One side of a toy car, doors and windows included, swings up to become a wing of the robot. It turns on the rear axle's stub, which is the datum: x outward from the car's centre plane, y backward, z toward the underside. The stub offers a seat 6.0 mm across from a shoulder at x 13.6 out to the rear wheel's inner face at x 18.3. Both wheels are 19 mm across with outer faces at x 24.3, and the front one is at y −54.5. When shut, the wing is held by a sprung jaw on the chassis, which snaps over a round boss 4.2 mm across at y −50.5, z −15.6; the jaw reaches out to x 20.4. The wing opens backward through 317 degrees and must hold itself up at any angle. Build 100,000 a year for this side.

The hinge has to fit between the shoulder and the wheel, about 4.7 mm. I fill it with a slit eye, 10.2 mm across. Its two flats stand 0.1 mm into the seat, so the wing holds its angle without a screw. The well's floor stays 0.4 mm clear of the wheel, which also keeps the wing on the stub.

The skin is ABS, 1.4 mm thick, moulded outward along the axle so that the eye, both arches and the catch's boss all draw the same way. The front arch clears its tyre by about 1 mm, because the wing swings past that wheel as it snaps shut. The rear arch clears by 0.9.

The catch's boss starts at x 18.2, so the jaw laps it by 2.2 mm. Its core is there against a sink mark on the polished outside, and runs to x 22.2, so about 1.4 mm of plastic lies over its end, as in the skin around it; a core that stopped at x 21.4 would leave about 2.2 mm. It narrows from 2.7 mm across at its mouth to 2.6 at its end, which leaves the boss's wall 0.84 mm thick where it meets the skin, 60% of the skin; a 2.2 mm core would leave about 1.1 mm there, or 78%. Windows and door seams are sunk 0.35 mm.

The model, in CadQuery:

```python
"""Wing left."""

import math
import cadquery as cq

WALL = 1.4
DRAFT = 1.0
CORE_DRAFT = 0.6  # bosses, ribs and bores
RELIEF = 0.35  # depth of windows, lamps and door seams
SEAM = 0.45
LEAD = 0.3  # lead-in chamfer of pegs and sockets
NIP, SNUG, SLIT, FLAT_ANGLE = 0.1, 0.05, 1.0, 55  # the bore is SNUG over the pin; the flats lie either side of the slit
WHEEL_W = 6.0
ARCH_D = 20.6
RED_TRACK = 24.3  # to the wheels' outer faces
FRONT_AXLE, REAR_AXLE = (-25.5, 0), (29, 0)
WING_SEAT_D, WING_SLIT = 6.0, 50
LATCH_D = 4.2
WING_SKIN = [
    (-69, (22.6, 9), (24.2, -3.5, 2), (24.3, -10, 2), (24, -14.6, 0.8), (23.3, -17.2, 0.6), (21.2, -22, 1), (13, -29)),
    (-55, (22.4, 9), (24.2, -3.5, 2), (24.4, -11, 2), (23.8, -16.4, 0.8), (23, -18.4, 0.6), (20.2, -24, 1), (12.6, -30.6)),
    (-42, (21.2, 9), (23.6, -3.5, 2), (23.8, -12, 3), (22.6, -19, 0.8), (21.4, -20.8, 0.6), (18, -28.4, 1), (12, -33.6)),
    (-26, (21, 9), (23.6, -3.5, 2), (23.9, -13, 3), (22.7, -19.8, 0.8), (21.4, -21.3, 0.6), (17.5, -30, 1), (12, -34.6)),
    (-6, (21.4, 9), (23.8, -3.5, 2), (24, -13, 3), (22.7, -20.4, 0.8), (21.3, -21.9, 0.6), (17.3, -30, 1), (12, -34.4)),
    (12, (21, 9), (23.2, -3.5, 2), (23, -13, 3), (21, -20.4, 0.8), (19.8, -21.9, 0.6), (16.4, -28.5, 1), (11, -33))]
WING_OUTLINE = [(-65.5, -15, 1), (-62, -9.5, 0.5), (-54, -3), (-43.5, 1.2, 0.5), (-9, 1.6), (-3, 5.5, 5), (5.5, 3.5, 5), (6, -10.5), (9, -15, 2), (5, -23, 4), (0.5, -31.8, 2), (-26, -32.2, 30), (-37.5, -29.4, 16), (-47, -21.6, 2), (-51, -21.4, 1), (-52.5, -19.4, 1), (-61, -18.6, 8)]
WING_WINDOWS = [[(-41, -22.5, 0.2), (-24.6, -22.5, 0.4), (-23.8, -28.6, 0.4), (-31, -28.1, 10)], [(-19.8, -22.6, 0.4), (-6.8, -23, 0.4), (-6.4, -28.6, 0.4), (-19.2, -28.7, 0.4)], [(-4.8, -23.3, 0.3), (-2.2, -23.5, 0.3), (-1.4, -28.5, 0.3), (-4.5, -28.6, 0.3)]]
WING_SEAMS = [[(-21.6, 0), (-22.4, -12), (-21.6, -29.7)], [(-45.5, -7), (-45.2, -14), (-44.4, -20.4)], [(-3.5, -21.6), (-7, -15), (-11.5, -8.5)],
              [(-43.4, -22.4), (-34, -28.5), (-26, -29.6), (-0.4, -29.6), (0.2, -22), (-21.6, -21.1), (-43.2, -21)]]
WING_INNER, WING_HUB, WING_LATCH = 15.7, 13.6, (-50.5, -15.6)


def outline(h, corners):
    """A wire across the x axis at h: a polygon whose corners (y, z, radius) are rounded."""
    points = [cq.Vector(h, *c[:2]) for c in corners]
    count = len(points)
    ways = [points[(k + 1) % count] - points[k] for k in range(count)]
    turns = [ways[k - 1].getAngle(ways[k]) for k in range(count)]
    reach = [(c[2] if len(c) > 2 else 0) * math.tan(t / 2) for c, t in zip(corners, turns)]
    share = [min(1, (w.Length - 0.1) / (reach[k] + reach[(k + 1) % count] + 1e-9)) for k, w in enumerate(ways)]
    reach = [r * min(share[k - 1], share[k]) for k, r in enumerate(reach)]
    edges = []
    for k, p in enumerate(points):
        into, out, following = ways[k - 1].normalized(), ways[k].normalized(), (k + 1) % count
        if reach[k]:
            edges.append(cq.Edge.makeTangentArc(p - into * reach[k], into, p + out * reach[k]))
        edges.append(cq.Edge.makeLine(p + out * reach[k], points[following] - out * reach[following]))
    return cq.Wire.assembleEdges(edges)


def inset(corners, by):
    """The polygon moved inward by one distance, or by one for each side."""
    count = len(corners)
    by = by if isinstance(by, list) else [by] * count
    hand = math.copysign(1, sum(a[0] * b[1] - b[0] * a[1] for a, b in zip(corners, corners[1:] + corners[:1])))
    normals = [cq.Vector(a[1] - b[1], b[0] - a[0], 0).normalized() * hand for a, b in zip(corners, corners[1:] + corners[:1])]
    moved = []
    for k, c in enumerate(corners):
        before, after = normals[k - 1], normals[k]
        bend = before.cross(after).z
        shift = (before + after) * ((by[k - 1] + by[k]) / 2 / (1 + before.dot(after)))
        shift += (after - before) * ((by[k] - by[k - 1]) / 2 / max(1 - before.dot(after), 0.3))
        radius = [max(c[2] - math.copysign(by[k], bend * hand), 0.3)] if len(c) > 2 else []
        moved.append((c[0] + shift.x, c[1] + shift.y, *radius))
    return moved


def box(u0, u1, v0, v1, radius=0):
    rounding = (radius,) if radius else ()
    return [(u0, v0, *rounding), (u1, v0, *rounding), (u1, v1, *rounding), (u0, v1, *rounding)]


def swung(corners, at, angle):
    """An outline turned about its origin by the angle, and moved to at."""
    c, s = math.cos(math.radians(angle)), math.sin(math.radians(angle))
    return [(at[0] + u * c - v * s, at[1] + u * s + v * c, *rest) for u, v, *rest in corners]


def strip(path, width=SEAM):
    """The outline of a narrow groove along a path."""
    points = [cq.Vector(*p, 0) for p in path]
    ways = [(b - a).normalized() for a, b in zip(points, points[1:])]
    ways = [ways[0], *ways]
    sides = [(a + b).cross(cq.Vector(0, 0, width / 2)) * (1 / (1 + a.dot(b))) for a, b in zip(ways, ways[1:] + ways[-1:])]
    return [(p + s).toTuple()[:2] for p, s in zip(points, sides)] + [(p - s).toTuple()[:2] for p, s in zip(points[::-1], sides[::-1])]


def pad(corners, start, end, draft=DRAFT):
    """Extrudes an outline along x from start to end; it narrows by the draft."""
    if draft:
        far = inset(corners, (end - start) * math.tan(math.radians(draft)))
        solid = cq.Solid.makeLoft([outline(start, corners), outline(end, far)], True)
    else:
        solid = cq.Solid.extrudeLinear(outline(start, corners), [], cq.Vector(end - start, 0, 0))
    return cq.Workplane(obj=solid)


def turned(at, steps):
    """Revolves the steps (h, diameter) about the line along x through at."""
    profile = [(steps[0][0], 0), *[(h, d / 2) for h, d in steps], (steps[-1][0], 0)]
    plane = cq.Plane((0, *at), (1, 0, 0), (0, -math.sin(0.4), math.cos(0.4)))
    return cq.Workplane(plane).polyline(profile).close().revolve(360, (0, 0, 0), (1, 0, 0))


def post(at, start, end, d, draft=CORE_DRAFT):
    """A round boss or bore of diameter d at start, which narrows by the draft."""
    return turned(at, [(start, d), (end, d - 2 * abs(end - start) * math.tan(math.radians(draft)))])


def slit_eye(at, mouth, end, d, slit, reach, flats=(FLAT_ANGLE, -FLAT_ANGLE)):
    """The bore for a pin of diameter d, slit at an angle as far as reach. Its flats press on the pin."""
    hole = post(at, mouth, end, d + SNUG, 0)
    for angle in flats:
        hole = hole.cut(pad(swung(box(d / 2 - NIP, d, -d / 2, d / 2), at, slit + angle), mouth, end, 0))
    hole = hole.union(turned(at, [(mouth - 0.05, d + SNUG + 2 * LEAD), (mouth + LEAD + 0.2, d - 0.4)]))
    return hole.union(pad(swung(box(0, reach, -SLIT / 2, SLIT / 2), at, slit), mouth, end, 0))


def eased(rows):
    """Bezier control rows along a skin, three to a span, on curves through the given rows that never overshoot them."""
    flat = [[r[0], *(n for c in r[1:] for n in (*c, 0)[:3])] for r in rows]
    rates = [[(v - u) / (b[0] - a[0]) for u, v in zip(a, b)] for a, b in zip(flat, flat[1:])]
    inner = [[2 * p * q / (p + q) if p * q > 0 else 0 for p, q in zip(a, b)] for a, b in zip(rates, rates[1:])]
    ends = [[1.4 * r - 0.4 * s for r, s in zip(rates[k], inner[k])] for k in (0, -1)]
    slopes, controls = [ends[0], *inner, ends[1]], [flat[0]]
    for a, b, p, q in zip(flat, flat[1:], slopes, slopes[1:]):
        third = (b[0] - a[0]) / 3
        controls += [[u + third * s for u, s in zip(a, p)], [v - third * s for v, s in zip(b, q)], b]
    return [(r[0], [tuple(r[j:j + 3]) for j in range(1, len(r), 3)]) for r in controls]


def span(controls, steps=6):
    """The piece of a skin between two rows, lofted through sections of its four control sections."""
    wires = []
    for k in range(steps + 1):
        t = k / steps
        s = 1 - t
        edges = []
        for patch in zip(*controls):
            points = [a * s ** 3 + b * (3 * s * s * t) + c * (3 * s * t * t) + d * t ** 3 for a, b, c, d in zip(*patch)]
            edges.append(cq.Edge.makeBezier(points))
        wires.append(cq.Wire.assembleEdges(edges))
    return cq.Solid.makeLoft(wires)


def skin(rows, close, depth=0.0):
    """A car panel's body, lofted along y through its rows, depth below its surface. close turns a row's corners into a polygon."""
    stations = [(h, close(corners)) for h, corners in eased(rows)]
    sections = []
    for k, (h, corners) in enumerate(stations):
        (h0, before), (h1, after) = stations[max(k - 1, 0)], stations[min(k + 1, len(stations) - 1)]
        count, depths = len(corners), []
        for i in range(count):
            j = (i + 1) % count
            side = cq.Vector(corners[j][0] - corners[i][0], corners[j][1] - corners[i][1], 0).normalized()
            drift = cq.Vector(*[(after[i][n] + after[j][n] - before[i][n] - before[j][n]) / (2 * (h1 - h0)) for n in (0, 1)], 0)
            depths.append(depth * math.hypot(1, side.cross(drift).z))
        points = [cq.Vector(c[0], h, c[1]) for c in inset(corners, depths)]
        ways = [points[(i + 1) % count] - points[i] for i in range(count)]
        blends = [min(c[2], 0.45 * ways[i - 1].Length, 0.45 * ways[i].Length) for i, c in enumerate(corners)]
        curves = []
        for i, p in enumerate(points):
            into, out, j = ways[i - 1].normalized(), ways[i].normalized(), (i + 1) % count
            if blends[i]:
                curves.append([p - into * blends[i], p, p + out * blends[i]])
            curves.append([p + out * blends[i], points[j] - out * blends[j]])
        sections.append(curves)
    joints = [h for h, _ in stations[3:-1:3]]
    faces = [
        f
        for k in range(0, len(sections) - 1, 3)
        for f in span(sections[k:k + 4]).Faces()
        if all(abs(f.Center().y - h) > 1e-3 for h in joints)
    ]
    return cq.Workplane(obj=cq.Solid.makeSolid(cq.Shell.makeShell(faces)))


def back_to(u):
    return lambda corners: [*corners, (u, corners[-1][1], 0), (u, corners[0][1], 0)]


def wing_skin(depth=0.0):
    return skin(WING_SKIN, back_to(6), depth)


def relief(shapes, start, end, floor):
    """Windows, lamps and seams to sink into a skin; floor is what lies under them."""
    marks = pad(shapes[0], start, end, 0)
    for corners in shapes[1:]:
        marks = marks.union(pad(corners, start, end, 0))
    return marks.cut(floor)


floor = RED_TRACK - WHEEL_W - 0.4
front_arch = (FRONT_AXLE[0] - REAR_AXLE[0], 0)

room = (
    wing_skin(WALL)
    .cut(turned((0, 0), [(floor - WALL, ARCH_D + 2.4), (26, ARCH_D + 2.8)]))  # wheel well
    .cut(pad(box(-45, -9, 0.1, 5), 20.7, 26, -DRAFT))  # sill
    .cut(turned(WING_LATCH, [(18.2, LATCH_D), (25, LATCH_D + 0.14)]))  # the hollow boss that the frame's catch holds
    .union(turned(WING_LATCH, [(17.6, 2.7), (22.2, 2.6)]))  # its core reaches the skin's inner face, against a sink mark
)

door_handle = pad(box(-28.8, -24.6, -17.6, -16.6, 0.45), 22.6, 23.9, 0)
mirror_outline = outline(20.2, [(-44.8, -22.6, 0.6), (-43, -22.8, 0.6), (-42.6, -19.8, 0.6), (-44.6, -19.6, 0.6)])
mirror = (
    cq.Workplane(obj=cq.Solid.extrudeLinear(mirror_outline, [], cq.Vector(5, 0, 0), 2))
    .faces(">X").edges().fillet(0.4)
)

wing = (
    wing_skin()
    .cut(relief([*WING_WINDOWS, *map(strip, WING_SEAMS)], 15, 26, wing_skin(RELIEF)))
    .intersect(pad(WING_OUTLINE, WING_INNER, 26))
    .cut(room)
    .cut(post(front_arch, 26, WING_INNER - 1, ARCH_D + 0.6, DRAFT))
    .cut(post((0, 0), 26, floor, ARCH_D + 0.2, DRAFT))
    .union(post((0, 0), floor - 0.5, WING_HUB, WING_SEAT_D + 4.2))
    .cut(slit_eye((0, 0), WING_HUB, floor + 0.1, WING_SEAT_D, WING_SLIT, 8))
    .union(door_handle)
    .union(mirror)
)

result = wing
```
